This part links a powered hip to the knee drive of an exoskeleton and sets the thigh's length. The same part serves both legs. Heights are measured down from its top rim.

Interfaces:
- Above: the hip crank's round neck, 21.97 mm across, enters 27 mm. A 6 mm pin crosses it fore and aft at 18 mm.
- From 46 to 92 mm: a cuff clamp with a 20 mm bore and a 6 mm wide key at the rear, 32 mm long.
- Below: a sleeve 150 mm long with an 18 mm bore. Its top is at 142 mm in the middle setting and moves 50 mm each way. A dog screw with a 4 mm tip enters from the rear, 40 mm below the sleeve's top. It must guide the slide and stop it at both ends.

Loads are 186 N m of fore-and-aft bending and 55 N m of twist from the cuff. The therapist must be able to read the setting. Indoor use, handled daily, 80 a year.

Bending decides the material. The 18 mm sleeve fixes the diameter, and the dog screw needs a keyway at the rear, right where fore-and-aft bending is greatest. With an 11 mm bore to save weight, that section has about 420 mm³, so 186 N m gives 440 MPa. Quenched and tempered 42CrMo4 carries this; 7075 would be near yield.

I turn it from bar, 240 mm long. The top is a 28 mm head with a 22 mm cup, 27.5 mm deep, so the bore carries the bending and the cross pin only twist and pull. The clamp's seat is 20 mm across and solid, because the key's seat cuts 3.5 mm into it. A 16 mm radius leads down to the 18 mm rod.

The keyway is 4.1 mm wide and 2 mm deep, and its ends stop the travel. Ten ticks at 10 mm pitch, 1 mm wide and 0.2 mm deep, go on each side, where fore-and-aft bending leaves no stress. Both sides need them because the part serves both legs: with ticks on the wearer's left only, those on the right leg would face the thigh and the therapist could not read them. Nickel plating protects the sliding surface.

The part in build123d (millimetres):

```python
"""Thigh slide. z is up from the hip's axis, so the top rim is at z = -66; +y is the rear, +x the wearer's left."""

import cmath
import math
from types import SimpleNamespace
from build123d import *

THIGH = 430
KNEE_IN = 10
THIGH_SLIDE = (-50, 50)
FAR_X = 101
CORNER, LEAD_IN = 4.5, 0.4  # pocket corners; chamfers of bores and tongues
CROSS_PIN_D = 6
FIT = 0.02
NECK_D = 22
NECK_END = -93
CUP_Z, CUP_D, CUP_PIN_Z = (-99, -66), 28, -84  # thigh slide and shank sleeve take the neck in a cup
CUP_FLOOR = NECK_END - 0.5
LIP_X = 69
HIP = SimpleNamespace(
    name="Hip", lean=10, top=174, lid=1, link=80, throw=40, crank=19, range=(-20, 135), arm=10, rail=174, tail=61, duct=0,
    outline=[(29, -37, 22), (FAR_X, -24, 14), (FAR_X, 174), (33, 174, 2), (33, 56, 30)],
    mouth=[(65, -6, 5), (LIP_X, -10, 5), (LIP_X, -60), (-40, -60), (-40, 60), (0, 52)], wall=[(28, 42), (35, 58, 20), (41, 92, 20), (41, 161, CORNER)],
    screws=[(73, -23), (97, 0), (97, 41), (97, 92), (97, 140), (37, 152), (37, 100), (19, 36)], dowels=[(70.5, -2), (37, 126)])
ROD_D, ROD_Y, ROD_END, ROD_PLAY, TICK_PITCH = 18, HIP.arm, -306, 0.05, 10
SEAT_D, SEAT_END = 20, -152  # the slide is thicker under its clamp
ROD_BORE, ROD_HOLLOW, TICK_W, TICK_DEEP = 11, 125, 1, 0.2
KEYWAY_W, KEYWAY_DEEP, KEY_DOWN = 4.1, 2, 40
LUG_OUT = 20
SLEEVE_Z = (72, 222)
CLAMP_Z = (-158, -112)
SHANK_HEAD_D = 30
CLAMP_KEY_W = 6
CLAMP_KEY_L = 32
CLAMP_KEY_DEEP = 3.5
Y = Vector(0, 1, 0)
Z = Vector(0, 0, 1)
UNDER = (Align.CENTER, Align.CENTER, Align.MAX)
CUT = Mode.SUBTRACT


def track(corners, closed=False):
    """Lines and arcs through corners (x, y) or (x, y, radius)."""
    points, count, bends = [complex(*c[:2]) for c in corners], len(corners), []
    for k, (corner, p) in enumerate(zip(corners, points)):
        if len(corner) < 3 or not closed and k in (0, count - 1):
            bends.append((p, p, []))
            continue
        before, after = (v / abs(v) for v in (p - points[k - 1], points[(k + 1) % count] - p))
        angle = cmath.phase(after / before)
        back = corner[2] * math.tan(abs(angle) / 2)
        bends.append((p - before * back, p + after * back, [(p - before * back, before, corner[2] * abs(angle), math.copysign(1 / corner[2], angle))]))
    stretches = []
    for (_, start, arc), (end, _, _) in zip(bends, bends[1:] + bends[:closed]):
        stretches += arc + ([(start, (end - start) / abs(end - start), abs(end - start), 0)] if abs(end - start) > 1e-6 else [])
    return stretches


def along(stretch, s, side=0):
    """The point s along a stretch and so far to its left."""
    start, heading, _, curve = stretch
    turn = cmath.exp(1j * curve * s)
    p = start + heading * ((turn - 1) / (1j * curve) if curve else s) + 1j * heading * turn * side
    return p.real, p.imag


def curves(stretches, side=0):
    return [Edge.make_three_point_arc(*(along(s, s[2] * f, side) for f in (0, 0.5, 1))) if s[3] else Edge.make_line(along(s, 0, side), along(s, s[2], side)) for s in stretches]


def facing_up(rim):
    face = Face(Wire(rim))
    return face if face.normal_at().Z > 0 else -face


def outline(corners):
    return facing_up(curves(track(corners, closed=True)))


def rect(x0, x1, y0, y1, *radius):
    return outline([(x0, y0, *radius), (x1, y0, *radius), (x1, y1, *radius), (x0, y1, *radius)])


def centred(w, h, *radius):
    return rect(-w / 2, w / 2, -h / 2, h / 2, *radius)


def slab(face, low, high, plane=Plane.XY, mode=Mode.ADD):
    extrude(plane.offset(low) * face, amount=abs(high - low), dir=plane.z_dir * math.copysign(1, high - low), mode=mode)


def turned(profile, mode=Mode.ADD):
    """A profile of (radius, z) revolved about z."""
    revolve(Plane.XZ * outline(profile), Axis.Z, mode=mode)


def spot(point, way=Z):
    """A place on a face, its z pointing out of the face."""
    return Plane(point, z_dir=way).location


def drill(spots, d, depth):
    with Locations(*spots):
        Cylinder(d / 2, depth, align=UNDER, mode=CUT)


HIP.turn = Plane.YZ.location * Rot(0, 0, -HIP.lean)
CLAMP_KEY = Plane((0, SEAT_D / 2 - CLAMP_KEY_DEEP, (CLAMP_Z[1] + SEAT_END) / 2), Z, Y)  # at the back, where sideways bending leaves no stress
HIP_PIN, KNEE_PIN = (spot((0, d / 2, CUP_PIN_Z), Y) for d in (CUP_D, SHANK_HEAD_D))  # fore and aft, where the drive's moment leaves no shear in the cup's wall
SLEEVE_KEY = spot((-KNEE_IN, ROD_Y + LUG_OUT, SLEEVE_Z[1] - KEY_DOWN), Y)


def cup_profile(r, top):
    """From the rim of a head that takes a crank's neck to the middle of its floor. The bore carries the bending, the pin only twist and pull."""
    bore = NECK_D / 2
    return [(r, top - LEAD_IN), (r - LEAD_IN, top), (bore + LEAD_IN, top), (bore, top - LEAD_IN), (bore, CUP_FLOOR, 1.5), (0, CUP_FLOOR)]


def leg_key_seat(plane, width, length):
    slab(centred(length, width - FIT, (width - FIT) / 2), 0, width, plane, CUT)


def keyway(y, key_z, travel):
    """The dog screw runs in it: it keeps the slide from turning, and stops it at both ends."""
    slab(rect(-KEYWAY_W / 2, KEYWAY_W / 2, key_z + travel[0] - 2, key_z + travel[1] + 2, KEYWAY_W / 2), -(y + ROD_D / 2 - KEYWAY_DEEP), -(y + ROD_D), Plane.XZ, CUT)


def tick_heights():
    return [SLEEVE_Z[1] - THIGH + k for k in range(THIGH_SLIDE[0], THIGH_SLIDE[1], TICK_PITCH)]


def thigh_slide_profile():
    r, seat = (ROD_D - ROD_PLAY) / 2, (SEAT_D - ROD_PLAY) / 2
    return [(0, ROD_END + ROD_HOLLOW + 2), (ROD_BORE / 2, ROD_END + ROD_HOLLOW), (ROD_BORE / 2, ROD_END), (r - 1, ROD_END), (r, ROD_END + 1),
            (r, CLAMP_Z[0] + 2, 16), (seat, SEAT_END), (seat, CUP_Z[0], 2), (CUP_D / 2, CUP_Z[0]), *cup_profile(CUP_D / 2, CUP_Z[1])]


with BuildPart() as slide:
    turned(thigh_slide_profile())
    for z in tick_heights():  # on the sides, where the drives' bending leaves no stress; on both, to be read on either leg
        for way in (-1, 1):
            slab(rect(way * ((ROD_D - ROD_PLAY) / 2 - TICK_DEEP), way * ROD_D, -5, 5), z - TICK_W / 2, z + TICK_W / 2, mode=CUT)
    drill([HIP_PIN], CROSS_PIN_D + FIT, CUP_D)
    leg_key_seat(CLAMP_KEY, CLAMP_KEY_W, CLAMP_KEY_L)
    keyway(0, SLEEVE_KEY.position.Z - THIGH, THIGH_SLIDE)

result = slide.part
```
